- Closes the front and top of the left side box of a tracked robot's hull.
- It is welded between two upright walls 138 apart. Datum: x to the tail from the cannon's axis, z from the floor, y from the middle of the gap.
- Outer line to follow: from the chin at (-120, 302) up to (-120, 508), back to (-33, 597), then level to x 990.
- A bumper bolts to the front with four M10 bolts, at z 320 and 412, 31 toward the robot's middle and 22 away from it. A threaded pad is welded behind.
- Towing puts up to 3.5 kN on those four bolts.
- The joint between a gearbox and its motor lies below, at x 115, and must be reached from above, under a cover of 166 × 98 with six M6 screws at x 15, 88 and 161, y ±39.
- Hosed down in use; 40 a year.

Front, slope and deck are one strip of 3.04 mm S235, cut by laser and bent twice by about 45° at an inside radius of 4 mm. Three separate plates would need two more weld seams across the box, just where water runs.

The four bumper holes are 11 mm. The bolts clamp the strip against the pad, which has the threads and spreads the towing pull, so the thin sheet needs no reinforcement of its own.

The access opening is 126 × 56 mm with corners of 10 mm. That leaves 6.6 mm of sheet between its edge and the holes for the cover's nuts, and the cover laps the opening by about 20 mm all round. The nuts are M6 clinch nuts in 8.7 mm holes, because 3 mm of sheet is too thin for a lasting M6 thread. A further 12 mm hole at z 475 takes a blind plug.

CAD program (CadQuery, mm):

```python
"""Nose strip left."""

import math
import cadquery as cq

T_VENT = 1.52
T_COVER = 1.9
T_DECK = 3.04
BEND = {T_VENT: 2, T_COVER: 2, T_DECK: 4}
CLEAR = {3: 3.4, 4: 4.5, 5: 5.5, 6: 6.6, 8: 9, 10: 11, 12: 12.5, 16: 18}
CLINCH = {4: (5.4, 7.9, 2), 5: (6.4, 8.7, 2), 6: (8.7, 11, 4)}  # self-clinching nuts: the hole in the sheet, the diameter and the height of the body
HULL_Y, BAY_Y = 450, 309  # outer faces of the hull sides and of the bay walls
SIDE_IN = HULL_Y - T_DECK
BOX_Y, BOX_W = (SIDE_IN + BAY_Y) / 2, SIDE_IN - BAY_Y  # middle and width of a side box
NOSE_X = -120
DECK_Z = 597
CHIN_Z = 300
BROW_Z = 508
NOSE_LINE = [(NOSE_X, CHIN_Z + 2.2), (NOSE_X, BROW_Z), (-33, DECK_Z), (990, DECK_Z)]
HATCH_X, HATCH_SCREWS = 88, [(x, y) for x in (-73, 0, 73) for y in (-39, 39)]
BUMPER_BOLTS = [(y, z) for y in (347, 400) for z in (320, 412)]
BLIND_HOLE = 12
BLIND_Z = 475

s = -1

# The inner face of the sheet, T_DECK behind the nose line
(chin, brow, edge, tail) = NOSE_LINE
slope = math.atan2(edge[1] - brow[1], edge[0] - brow[0])
inner_brow = (brow[0] + T_DECK, brow[1] - T_DECK * math.tan((math.pi / 2 - slope) / 2))
inner_edge = (edge[0] + T_DECK * math.tan(slope / 2), edge[1] - T_DECK)
inner_line = [(chin[0] + T_DECK, chin[1]), inner_brow, inner_edge, (tail[0], tail[1] - T_DECK)]

strip = (
    cq.Workplane("XZ")
    .polyline(NOSE_LINE + inner_line[::-1])
    .close()
    .extrude(BOX_W / 2, both=True)
)
for (x, z), radius in [
    (brow, BEND[T_DECK] + T_DECK),
    (edge, BEND[T_DECK] + T_DECK),
    (inner_brow, BEND[T_DECK]),
    (inner_edge, BEND[T_DECK]),
]:
    strip = strip.edges(cq.selectors.NearestToPointSelector((x, 0, z))).fillet(radius)

# Hatch opening
hatch = (
    cq.Workplane("XY", origin=(HATCH_X, 0, DECK_Z))
    .rect(126, 56)
    .extrude(-T_DECK)
    .edges("|Z")
    .fillet(10)
)
strip = strip.cut(hatch)

# Bumper bolts and blind grommet in the nose, clinch nuts round the hatch
strip = (
    strip.copyWorkplane(cq.Workplane("YZ", origin=(NOSE_X + T_DECK, 0, 0)))
    .pushPoints([(s * (y - BOX_Y), z) for y, z in BUMPER_BOLTS])
    .hole(CLEAR[10], T_DECK)
    .pushPoints([(0, BLIND_Z)])
    .hole(BLIND_HOLE, T_DECK)
    .copyWorkplane(cq.Workplane("XY", origin=(HATCH_X, 0, DECK_Z)))
    .pushPoints(HATCH_SCREWS)
    .hole(CLINCH[6][0], T_DECK)
)

result = strip
```
